We need the link between a robot's roll reducer and its forearm, 500 a year. Measure from the reducer's case face: the case has a 150 mm pilot standing 8 mm proud and twelve M10 threads on a 204 mm circle, the first at 15°. The forearm's face lies 295 mm further on, on the same axis, with a 112 mm spigot 6 mm long and eight 11 mm through holes on a 138 mm circle, the first at 22.5°; its M10 screws reach 20 mm past that face.

Inside, a bearing housing 84 mm across stands on the reducer and a 32 mm coupling turns on the axis. Both must be reachable once the forearm is off. At peak the link carries 3.5 kN m of bending at the reducer, 2.6 kN m at the forearm, and 1 kN m of twist. It hangs far out on the arm, so weight counts.

Weight far out on the arm points to aluminium, and a hollow round shape with a flange suits a sand casting in A356-T6, turned at both ends. An open tube leaves the housing and coupling within reach.

The tube is about 170 mm outside and 152 inside, so the tool that turns the 150 pilot bore runs out clear behind it. Its wall runs from 9.5 down to 8 mm. Bending gives about 18 MPa, so stiffness and casting set the wall, not strength.

The reducer end spreads into a 232 mm flange, 16 thick, for the 204 circle. At the forearm end the bore narrows to 112, which thickens the wall for eight M10 threads 26 deep. The screws then hold over 20 mm, two diameters, as aluminium threads should. Only the last 12 mm of that bore is a fit; behind it the bore is relieved to 116. A dimple on the flange marks the joint's zero, and two small bosses stand on top.

The part in build123d (millimetres):

```python
"""Sleeve."""

import math
from collections import namedtuple
from functools import cache
from build123d import *

X, Y, Z = Vector(1, 0, 0), Vector(0, 1, 0), Vector(0, 0, 1)
UP, DOWN = (Align.CENTER, Align.CENTER, Align.MIN), (Align.CENTER, Align.CENTER, Align.MAX)


def facing(way, origin, x_dir=None):
    """The plane through origin that looks along way."""
    return Plane(origin, x_dir=x_dir or (Z if abs(way.X) > 0.9 else X), z_dir=way)


def polar(radius, angle):
    return radius * math.cos(math.radians(angle)), radius * math.sin(math.radians(angle))


def ring(radius, count, start=0.0):
    return tuple(polar(radius, start + 360 * k / count) for k in range(count))


def clusters(centres, *rows):
    """Groups of holes round an axis; a row is its radius and its angles from the group's middle."""
    return tuple(polar(radius, centre + a) for centre in centres for radius, angles in rows for a in angles)


THREAD = {3: 0.5, 4: 0.7, 5: 0.8, 6: 1.0, 8: 1.25, 10: 1.5, 12: 1.75, 16: 2.0, 20: 2.5}
CLEAR = {3: 3.4, 4: 4.5, 5: 5.5, 6: 6.6, 8: 9, 10: 11, 12: 13.5, 16: 17.5, 20: 22}
SINK = {4: 8, 5: 10, 6: 11, 8: 15, 10: 18, 12: 20, 16: 26}
LEAD_IN = 0.8
EDGE_BREAK = 0.4  # on the cut edges that a hand meets
Holes = namedtuple("Holes", "face spots d depth pitch sink sunk through reamed threaded cone", defaults=(0, 0, 0, True, False, 0, 0))


def tapped(face, spots, size, depth, through=False):
    return Holes(face, spots, size, depth, THREAD[size], through=through)


def cleared(face, spots, size, depth, sunk=0):
    return Holes(face, spots, CLEAR[size], depth, sink=SINK[size] if sunk else 0, sunk=sunk)


def zero_mark(way, origin):
    """One of the two dimples that face each other across a joint at its zero. They find the motor's turn, and its absolute encoder the place within it"""
    return Holes(facing(way, origin, Z if abs(way.Z) < 0.5 else X), ((0, 0),), 4, 2, through=False)


Reducer = namedtuple("Reducer", "pilot back floor flange_d flange nose_d nose out_d out race bearing journal mouth screw sunk spots out_screw out_spots")  # race, bearing: height and width of a main bearing
R_UNIT = Reducer(150, 8, 4, 224, 30, 196, 56, 160, 63, 12, 12, 56, 50, 10, None, ring(102, 12, 15), 10, clusters((180,), (62, range(-140, 141, 20))))
SLEEVE, SLEEVE_R, SLEEVE_WALL, SLEEVE_FLANGE, SLEEVE_SPIGOT, SLEEVE_LIP = 295, 84, 9, (116, 16), 112, 32
SLEEVE_BOSSES, SLEEVE_BOSS = (SLEEVE - 36, SLEEVE - 12), (16, 7)  # two on its top: across, and how high
ROOT_CIRCLE = 69
ROOT_SPOTS = ring(ROOT_CIRCLE, 8, 22.5)
SLEEVE_BOLTS = cleared(facing(Z, (0, 0, SLEEVE_FLANGE[1])), R_UNIT.spots, 10, SLEEVE_FLANGE[1])
SLEEVE_TAPS = tapped(facing(Z, (0, 0, SLEEVE)), ROOT_SPOTS, 10, 26)
SLEEVE_MARK = zero_mark(-Y, (0, -SLEEVE_FLANGE[0], SLEEVE_FLANGE[1] / 2))


def drill(*groups):
    """Cuts groups of holes into the part that is being built."""
    for holes in groups:
        with Locations(holes.face), Locations(*holes.spots):
            Cylinder(holes.d / 2, holes.threaded or holes.depth, align=DOWN, mode=Mode.SUBTRACT)
            if holes.threaded:
                Cylinder((holes.d - holes.pitch) / 2, holes.depth, align=DOWN, mode=Mode.SUBTRACT)
            if holes.sunk:
                Cylinder(holes.sink / 2, holes.sunk, align=DOWN, mode=Mode.SUBTRACT)
            if holes.cone:
                Cone(1, holes.cone / 2, holes.cone / 2 - 1, align=DOWN, mode=Mode.SUBTRACT)


def section(profile):
    """Half of a round part's section, from points (radius, z)."""
    with BuildSketch(Plane.XZ) as half:
        with BuildLine():
            Polyline(*profile, close=True)
        make_face()
    return half.sketch


def boss(face, d, height, mode=Mode.ADD):
    """A cylinder that stands on face, or goes into it if height is negative."""
    with Locations(face):
        Cylinder(d / 2, abs(height), align=UP if height > 0 else DOWN, mode=mode)


def seat(face, d, depth):
    """A bore into face, with its lead-in."""
    boss(face, d, -depth, Mode.SUBTRACT)
    with Locations(face):
        Cone(d / 2 - 1, d / 2 + LEAD_IN, 1 + LEAD_IN, align=DOWN, mode=Mode.SUBTRACT)


def rims(part, *faces):
    """The outlines of a part's flat faces that lie in those planes."""
    return [face.outer_wire() for plane in faces for face in part.faces().filter_by(plane) if abs(plane.to_local_coords(face.center()).Z) < 0.01]


def break_rims(part, *faces):
    chamfer([edge for rim in rims(part, *faces) for edge in rim.edges()], EDGE_BREAK)


def sleeve_skin(stock=0):
    flange, t = SLEEVE_FLANGE
    with BuildPart() as sleeve:
        with BuildSketch(Plane.XZ) as half:
            Polygon((0, -stock), (flange + stock, -stock), (flange + stock, t + stock), (SLEEVE_R + 8, t + stock), (SLEEVE_R + 8, t + 6), (SLEEVE_R + 1.5, t + 12), (SLEEVE_R, SLEEVE - 26), (SLEEVE_R + 2, SLEEVE - 20),
                    (SLEEVE_R + 2, SLEEVE + stock), (0, SLEEVE + stock), align=None)
            fillet(half.vertices().filter_by(lambda v: abs(v.Y - t - 12) < 0.1), 10)
        revolve(axis=Axis.Z)
        with Locations(*(facing(X, (SLEEVE_R - 2, 0, z)) for z in SLEEVE_BOSSES)):
            Cone(SLEEVE_BOSS[0] / 2 + 1, SLEEVE_BOSS[0] / 2 - 2, SLEEVE_BOSS[1] + 2, align=UP)
    return sleeve.part


def sleeve_room(stock=0, prints=0):
    pilot, spigot, inner = R_UNIT.pilot / 2 - stock, SLEEVE_SPIGOT / 2 - stock, SLEEVE_R - SLEEVE_WALL + 1
    with BuildPart() as room:
        revolve(section([(0, -stock - prints), (pilot, -stock - prints), (pilot, 10), (inner, 10), (inner, SLEEVE - SLEEVE_LIP - 16), (SLEEVE_SPIGOT / 2 + 2, SLEEVE - SLEEVE_LIP), (SLEEVE_SPIGOT / 2 + 2, SLEEVE - 12),
                         (spigot, SLEEVE - 12), (spigot, SLEEVE + stock + prints), (0, SLEEVE + stock + prints)]), Axis.Z)
    return room.part


@cache
def make_sleeve():
    with BuildPart() as sleeve:
        add(sleeve_skin())
        break_rims(sleeve, Plane.XY, SLEEVE_BOLTS.face, SLEEVE_TAPS.face)
        add(sleeve_room(), mode=Mode.SUBTRACT)
        seat(facing(-Z, (0, 0, 0)), R_UNIT.pilot, 2)
        seat(SLEEVE_TAPS.face, SLEEVE_SPIGOT, 2)
        drill(SLEEVE_BOLTS, SLEEVE_TAPS, SLEEVE_MARK)
    return sleeve.part


result = make_sleeve()
```
